A motor drive's circuit board and two power devices stand on this part, which passes their 36 W into a cabinet wall and is earthed; 20,000 a year. From the front left of four M4 wall screws on 94 x 144 mm (x right, y rear), it takes 6 mm long M3 studs at (4.75, 7.2), (89.25, 7.2), (12.25, 145), (79.75, 145), (39, 3), (60, 3), (1, 97), (93, 124), (47, 41.5), (10.5, 47.8), (14.8, 75.6), and M3 screws reaching up to 5 mm deep at (52.35, 65.55), (91.65, 65.55), (22.5, 29.6). Live leads leave both long sides of the 44.4 x 22 module centred at (72, 64.7), 2.85 above the seat, and the front of the 30 x 20 bridge centred at (22.5, 28.6), 2.45 above; they turn up 1.6 and 4.5 further out, and need 3 mm to earthed metal.

The part must conduct heat, hold fourteen threads and lie flat on the wall. Aluminium 6063 flat bar, sawn to length and faced on both sides, does all three.

The outline is 104 x 154 mm, which leaves 5 mm from each wall screw's centre to the edge. The wall screws pass through 5 mm holes. Thickness is 7 mm, so that the 6 mm studs end 1 mm short of the wall face.

The leads are the difficulty: 2.85 and 2.45 mm above a flat plate is under the 3 mm limit. A groove 1.5 mm deep is milled under each of the three rows and runs 2 mm in under the case. The nearest metal is then the groove's chamfered rim, 3.6 mm from the module's leads and 3.4 mm from the bridge's. What remains under each case is an 18 mm wide seat for the heat.

All M3 holes are tapped right through, and the outer edges are chamfered 0.3 mm.

The part in CadQuery (millimetres):

```python
"""Base plate. The origin is its front left bottom corner; the brief's datum, the front left wall screw, stands at (5, 5)."""

import cadquery as cq


def row(count, pitch, y=0, x=0):
    """Evenly spaced points along x, centred on (x, y)."""
    return [(x + (k - (count - 1) / 2) * pitch, y) for k in range(count)]


M3 = 3
PLATE_W, PLATE_L, PLATE_T, PLATE_EDGE = 104, 154, 7, 0.3
MOUNT_D, MOUNT_INSET = 5, 5  # for ISO 4762 M4 screws
MOUNT_PITCH = (PLATE_W - 2 * MOUNT_INSET, PLATE_L - 2 * MOUNT_INSET)
MOUNT_HOLES = [hole for y in (MOUNT_INSET, PLATE_L - MOUNT_INSET) for hole in row(2, MOUNT_PITCH[0], y, PLATE_W / 2)]
FRONT_POSTS = row(2, 84.5, 12.2, PLATE_W / 2)
REAR_POSTS = row(2, 67.5, 150, 51)  # the right one stands midway between the alarm relay's rear pins
POSTS = FRONT_POSTS + REAR_POSTS
HOLD_DOWNS = [(15.5, 52.8), (19.8, 80.6)]  # nylon screws into two supports take the pull on the control plug
SUPPORTS = [(44, 8), (65, 8), (6, 102), (98, 129), (52, 46.5), *HOLD_DOWNS]  # where a hand pushes: power terminal, the three large headers, bus capacitors
MODULE_AT = (77, 69.7)
MODULE_W = 22
MODULE_HOLES = row(2, 39.3, 0.85)
MODULE_SCREWS = [(MODULE_AT[0] + x, MODULE_AT[1] + y) for x, y in MODULE_HOLES]
BRIDGE_AT = (27.5, 34.6)
BRIDGE_W = 20
BRIDGE_OFFSET = -1
RELIEF_DEPTH, RELIEF_UNDER, RELIEF_R = 1.5, 2, 3.5  # a groove in the plate under each row of leads reaches in under the case: over 3 from lead to earth
MODULE_RELIEF, BRIDGE_RELIEF = (49, 7.5), (33, 9)
MODULE_SEAT_W, BRIDGE_SEAT_W = MODULE_W - 2 * RELIEF_UNDER, BRIDGE_W - RELIEF_UNDER
BRIDGE_SEAT_Y = BRIDGE_OFFSET + RELIEF_UNDER / 2
RELIEFS = [  # middle, length and width
    (BRIDGE_AT[0], BRIDGE_AT[1] + BRIDGE_SEAT_Y - (BRIDGE_SEAT_W + BRIDGE_RELIEF[1]) / 2, *BRIDGE_RELIEF),
    *[(MODULE_AT[0], MODULE_AT[1] + side * (MODULE_SEAT_W + MODULE_RELIEF[1]) / 2, *MODULE_RELIEF) for side in (-1, 1)],
]
TAPPED_HOLES = [*POSTS, *SUPPORTS, *MODULE_SCREWS, BRIDGE_AT]

plate = (
    cq.Workplane("XY")
    .box(PLATE_W, PLATE_L, PLATE_T, centered=False)
    .faces(">Z")
    .workplane(origin=(0, 0, PLATE_T))
    .pushPoints(MOUNT_HOLES)
    .hole(MOUNT_D)
)
for x, y, length, width in RELIEFS:
    relief = (
        cq.Workplane("XY", origin=(x, y, PLATE_T - RELIEF_DEPTH))
        .rect(length, width)
        .extrude(RELIEF_DEPTH)
        .edges("|Z")
        .fillet(RELIEF_R)
    )
    plate = plate.cut(relief)
plate = plate.faces("<Z or >Z").edges().chamfer(PLATE_EDGE)
plate = (
    plate.faces(">Z")
    .workplane(origin=(0, 0, PLATE_T))
    .pushPoints(TAPPED_HOLES)  # tapped M3
    .hole(M3)
)

result = plate
```
